This is the fixed root of a robot arm: it joins the shoulder joint's shaft to a mounting plate on a display dummy.

The datum is the servo's top face, z = 0, on the joint's axis. The shaft ends in a head 32 mm across and 5 mm thick, with its face at z = 25. It has four M3 threads on a 13 mm circle and, at 45° to them, four 3 mm dowels on a 26 mm circle that stand out by 5 mm. Round the shaft a 37 mm sleeve turns with the arm, up to z = 19. A loose 41 mm hoop on that sleeve ends at z = 9.6, and your part must keep it on.

The plate lies at z = 31.4. It has four countersunk M3 holes on a 44 mm circle, at 45°, and a 32 mm centre hole. Stay within 60 mm diameter, clear of the mounting screws.

Stall torque is 16.2 N·m, with 14 N·m of bending. Five a year, for indoor use.

The whole arm hangs here, and the shaft must sit square, so I turn it from aluminium 6061-T6 with cavity and pilot cut in one chucking. The 32.1 mm pilot guides the shaft's head in, with 0.05 mm of play all round; the dowels, with 0.025 mm, centre it. A 38.5 mm cavity clears the turning sleeve by 0.75 mm.

The floor behind the head is 6.4 mm thick, with clearance holes for the four screws and 3.05 mm holes for the dowels. Four M3 threads, 6 mm deep, take the plate. When a blocked arm bends the joint along a diagonal, one of them sees about 14 / (2 × 0.022) = 318 N of pull.

Outside, a dome grows from 42 mm at the mouth to 54 mm at the plate. The mouth starts at z = 10 and overlaps the hoop, so the hoop cannot slide off. Three curved pockets, 9 mm deep, are milled in the back between the plate's screws and save about 12 g. The fourth side stays solid for a screw that bears on the shaft's head.

The model, in CadQuery:

```python
"""Shoulder fitting."""

import math
import cadquery as cq

LEAD_IN = 0.4
M3_HOLE = 3.4
BEARING_W = 5
NEAR_Z = 3
SPACER_L = 6
BEARING_Z = (NEAR_Z, NEAR_Z + BEARING_W + SPACER_L)
JOURNAL_END = BEARING_Z[1] + BEARING_W
COLLAR_T = 1
HEAD_D = 32
HEAD_T = 5
HEAD_Z = JOURNAL_END + COLLAR_T
SPINDLE_END = HEAD_Z + HEAD_T
POCKET_Z = HEAD_Z + 0.4
HORN_SCREW_Z = 31.4
HORN_CIRCLE = 13
DOWEL_CIRCLE = 26
DOWEL_D = 3
DOWEL_SLIP = DOWEL_D + 0.05
HORN_HOLES = [(HORN_CIRCLE / 2 * x, HORN_CIRCLE / 2 * y) for x, y in ((1, 0), (0, -1), (-1, 0), (0, 1))]
DIAGONALS = [(x / math.sqrt(2), y / math.sqrt(2)) for x, y in ((1, 1), (-1, 1), (-1, -1), (1, -1))]
DOWEL_HOLES = [(DOWEL_CIRCLE / 2 * x, DOWEL_CIRCLE / 2 * y) for x, y in DIAGONALS]
SLEEVE_ROOM = 38.5
FITTING_D, FITTING_MOUTH, FITTING_Z, FITTING_CIRCLE = 54, 42, 10, 44
FITTING_HOLES = [(FITTING_CIRCLE / 2 * x, FITTING_CIRCLE / 2 * y) for x, y in DIAGONALS]
LOCK_SCREW_Z, LOCK_SCREW_ANGLE, LOCK_SCREW_L = 23, 175, 12   # the brass screw in the fitting's side, which bears on the spindle's head


def turned(*profile):
    """A solid of revolution about z through (diameter, z) points."""
    return (
        cq.Workplane("XZ")
        .polyline([(d / 2, z) for d, z in profile])
        .close()
        .revolve(360, (0, 0, 0), (0, 1, 0))
    )


def rods(d, z0, z1, points):
    return cq.Workplane("XY", origin=(0, 0, z0)).pushPoints(points).circle(d / 2).extrude(z1 - z0)


def tapped_hole(depth):
    """M3 along -z, with the core hole and the drill's point beyond the thread."""
    return turned((0, 0), (3, 0), (3, -depth), (2.5, -depth), (2.5, -depth - 1.5), (0, -depth - 2.25))


FITTING_ARC, FITTING_LAND, FITTING_PILOT, FITTING_BORE, FITTING_TAP = 26, 5, HEAD_D + 0.1, 7, 6
RELIEF_R, RELIEF_W, RELIEF_DEPTH, RELIEF_ARC, RELIEF_ANGLES = 21.3, 7, 9, 50, (-90, 0, 90)   # curved pockets in the fitting's back, between the plate's screws


def relief():
    """One curved pocket, centred on +x."""
    c, s = math.cos(math.radians(RELIEF_ARC / 2)), math.sin(math.radians(RELIEF_ARC / 2))
    inner, outer = RELIEF_R - RELIEF_W / 2, RELIEF_R + RELIEF_W / 2
    tip_x, tip_y = RELIEF_R * c - RELIEF_W / 2 * s, RELIEF_R * s + RELIEF_W / 2 * c
    return (
        cq.Workplane("XY", origin=(0, 0, HORN_SCREW_Z))
        .moveTo(inner * c, -inner * s)
        .threePointArc((inner, 0), (inner * c, inner * s))
        .threePointArc((tip_x, tip_y), (outer * c, outer * s))
        .threePointArc((outer, 0), (outer * c, -outer * s))
        .threePointArc((tip_x, -tip_y), (inner * c, -inner * s))
        .close()
        .extrude(-RELIEF_DEPTH)
    )


fitting = (
    cq.Workplane("XZ")
    .moveTo(FITTING_MOUTH / 2, FITTING_Z)
    .radiusArc((FITTING_D / 2, HORN_SCREW_Z - FITTING_LAND), -FITTING_ARC)
    .lineTo(FITTING_D / 2, HORN_SCREW_Z)
    .lineTo(0, HORN_SCREW_Z)
    .lineTo(0, FITTING_Z)
    .close()
    .revolve(360, (0, 0, 0), (0, 1, 0))
)
fitting = fitting.cut(
    turned((0, FITTING_Z), (SLEEVE_ROOM + 2 * LEAD_IN, FITTING_Z), (SLEEVE_ROOM, FITTING_Z + LEAD_IN), (SLEEVE_ROOM, POCKET_Z), (FITTING_PILOT + 2 * LEAD_IN, POCKET_Z),
           (FITTING_PILOT, POCKET_Z + LEAD_IN), (FITTING_PILOT, SPINDLE_END), (0, SPINDLE_END))
)
fitting = fitting.cut(rods(FITTING_BORE, SPINDLE_END, HORN_SCREW_Z, [(0, 0)]))
fitting = fitting.cut(rods(M3_HOLE, SPINDLE_END, HORN_SCREW_Z, HORN_HOLES))
fitting = fitting.cut(rods(DOWEL_SLIP, SPINDLE_END, HORN_SCREW_Z, DOWEL_HOLES))
for x, y in FITTING_HOLES:
    fitting = fitting.cut(tapped_hole(FITTING_TAP).translate((x, y, HORN_SCREW_Z)))
for angle in RELIEF_ANGLES:
    fitting = fitting.cut(relief().rotate((0, 0, 0), (0, 0, 1), angle))

lock_screw = (
    cq.Workplane("YZ", origin=(HEAD_D / 2 - 1, 0, LOCK_SCREW_Z))
    .circle(3 / 2)
    .extrude(LOCK_SCREW_L + 1)
    .rotate((0, 0, 0), (0, 0, 1), LOCK_SCREW_ANGLE)
)

result = fitting.cut(lock_screw)
```
